- Holds two charging contacts behind the nose of a robotic mower, and guides the dock's blades onto them.
- Datum: the faces of two mounting bosses on the mower's front wall, at the middle height of the nose's slots; x forward.
- The bosses, 9 mm across, take 4.2 mm screws 8 mm above and below the datum. The wall is at x = -11.6, the back of the nose at x = 18.
- Blades, 1.5 mm thick, enter 35 mm left and right, up to 8 mm high or low, through slots 50 x 24 mm.
- Each contact is a sprung leaf, 36 mm wide. Its flat tab, 40 mm wide, is fixed by one 2.9 mm screw at x = 16.6, 19 mm above the datum, and ends 4.5 mm above the screw.
- The leaf slopes down and back from the tab to a knee at x = 0.2, 1.3 mm below the datum when free; its tip ends at x = -3.3. It presses a blade down with 7 N.
- 21 V, 1.8 A; damp and dusty. 20,000 a year.

A leaf can only press properly if something backs the blade, so this part is guide and anvil in one. It carries live contacts, which is why I take a flame-retardant PC-ABS, moulded as an open box between two plates.

Under each leaf stand five ribs, 2 mm thick and 8 mm apart. They slope up from the front edge to a crest 1 mm below mid-height. A low blade climbs them, and the leaf then holds it down on the crest. A solid ramp would do the same but leave sink marks where the blade slides.

The box is 131 mm wide, 32 high and 27 deep with 2.4 mm walls, so both leaves swing free inside. Each tab has a single screw, and a ledge along its upper edge stops it from turning. In the middle, a 3 mm floor sits on the two bosses, in a pocket that hides their length.

CAD program (CadQuery, mm):

```python
"""Contact holder. Lies on its back: z runs forward from the tub's bosses, x downward from the middle of the slots."""

import math
import cadquery as cq

DRAFT, PIN_DRAFT = 1.0, 0.55  # of walls; of core pins and guides
THIN_CORNER_R = 1.2
SLOT_X = 347
HOLDER_X, HOLDER_Z, HOLDER_SCREWS = 326, 120, (112, 128)  # it stands level with the middle of the slots
CONTACT_X = SLOT_X - 4.4
CONTACT_Y = 35
CONTACT_Z = 139
CLEAR = 4.6
SMALL_PILOT = 2.3
SMALL_BOSS = 6.6


def tan(degrees):
    return math.tan(math.radians(degrees))


def rounded(length, width, r):
    sketch = cq.Sketch().rect(length, width)
    return sketch.vertices().fillet(r) if r else sketch


def block(x, y, length, width, r, z0, z1, draft=DRAFT):
    """A rounded block of that size at z0, which narrows by its draft toward z1."""
    less = abs(z1 - z0) * tan(draft)
    start = rounded(length, width, r)
    end = rounded(length - 2 * less, width - 2 * less, r and max(r - less, 0.3))
    return (
        cq.Workplane("XY", origin=(x, y, z0))
        .placeSketch(start, end.moved(cq.Location(cq.Vector(0, 0, z1 - z0))))
        .loft(ruled=True)
    )


def softened(solid, end, radius):
    """Rounds the edges of the end face: "<Z" for the lowest, ">Z" for the highest."""
    return solid.faces(end).edges().fillet(radius)


HOLDER_DEEP, HOLDER_H, HOLDER_W, HOLDER_WALL = 27, 32, 131, 2.4
ANVIL_X, ANVIL_Z, ANVIL_RIBS, ANVIL_PITCH = 328, 119, 5, 8  # ribs lead a low blade up to the middle of the slot, and back it there
CONTACT_TAB = (4.5, 6)
CONTACT_TAB_W = 40

front = CONTACT_X - HOLDER_X
back, sill, screw = front - HOLDER_DEEP, HOLDER_H / 2 - HOLDER_WALL, HOLDER_Z - CONTACT_Z
ledge = screw - CONTACT_TAB[0] - 0.2

holder = softened(block(0, 0, HOLDER_H, HOLDER_W, 4, front, back), "<Z", THIN_CORNER_R + 2)
for y in (CONTACT_Y, -CONTACT_Y):  # flange and boss for a contact's tab, and a ledge that keeps it square
    holder = (
        holder
        .union(block((ledge - 1.6 - sill) / 2, y, 1.6 - ledge - sill, CONTACT_TAB_W + 1, 0, front, front - HOLDER_WALL))
        .union(block(screw + 0.5, y, SMALL_BOSS + 1.4, SMALL_BOSS + 0.4, 2, front, front - 11.4))
        .union(block(ledge - 0.8, y, 1.6, CONTACT_TAB_W + 1, 0, front, front + 1))
    )

# the corners between the flanges and the wall
holder = holder.edges(
    cq.selectors.BoxSelector(
        (-HOLDER_H / 2, -HOLDER_W / 2, front - HOLDER_WALL - 0.1),
        (-sill, HOLDER_W / 2, front - HOLDER_WALL + 0.1),
    )
).fillet(THIN_CORNER_R)

# pockets
for y in (36.6, -36.6):
    holder = holder.cut(softened(block(0, y, 2 * sill, 53, 2, front, back + HOLDER_WALL), "<Z", THIN_CORNER_R))
holder = holder.cut(softened(block(0, 0, 2 * sill, 15, 2, front, 3), "<Z", THIN_CORNER_R))
holder = holder.cut(softened(block(0, 0, 40, 15, 2, back, 0), ">Z", THIN_CORNER_R))

# ribs
anvil, crest = HOLDER_Z - ANVIL_Z, ANVIL_X - HOLDER_X
slope = (
    cq.Workplane("XZ")
    .polyline([
        (sill + 1, front - 0.3),
        (sill - 0.8, front - 0.3),
        (anvil + 0.02, crest),
        (anvil - 0.08, back + 1),
        (sill + 1, back + 1),
    ])
    .close()
    .extrude(HOLDER_W / 2, both=True)
    .edges(cq.selectors.NearestToPointSelector((anvil + 0.02, 0, crest)))
    .fillet(4)
)
ramp_ys = [side * CONTACT_Y + (k - ANVIL_RIBS // 2) * ANVIL_PITCH for side in (1, -1) for k in range(ANVIL_RIBS)]
for y in ramp_ys:
    holder = holder.union(slope.intersect(block(0, y, HOLDER_H, 2, 0, back + 1, front, PIN_DRAFT)))


def beside_rib(edge):
    """Whether the edge runs along a rib's side, where it meets the pocket's floor or wall."""
    c = edge.Center()
    return (
        edge.BoundingBox().ylen < 1
        and c.x > 0
        and abs(abs(c.y) - CONTACT_Y) < ANVIL_RIBS // 2 * ANVIL_PITCH + 2
        and (c.z < back + 4 or (c.x > sill - 0.6 and c.z < front - 6))
    )


holder = holder.edges().filter(beside_rib).fillet(HOLDER_WALL / 4)

# screw holes
for y in (CONTACT_Y, -CONTACT_Y):
    pilot = cq.Solid.makeCone(
        SMALL_PILOT / 2, SMALL_PILOT / 2 - 9.6 * tan(PIN_DRAFT), 9.6,
        cq.Vector(screw, y, front), cq.Vector(0, 0, -1),
    )
    holder = holder.cut(cq.Workplane(obj=pilot))
holder = holder.cut(
    cq.Workplane("XY", origin=(0, 0, -1))
    .pushPoints([(HOLDER_Z - z, 0) for z in HOLDER_SCREWS])
    .circle(CLEAR / 2)
    .extrude(5)
)

result = holder
```
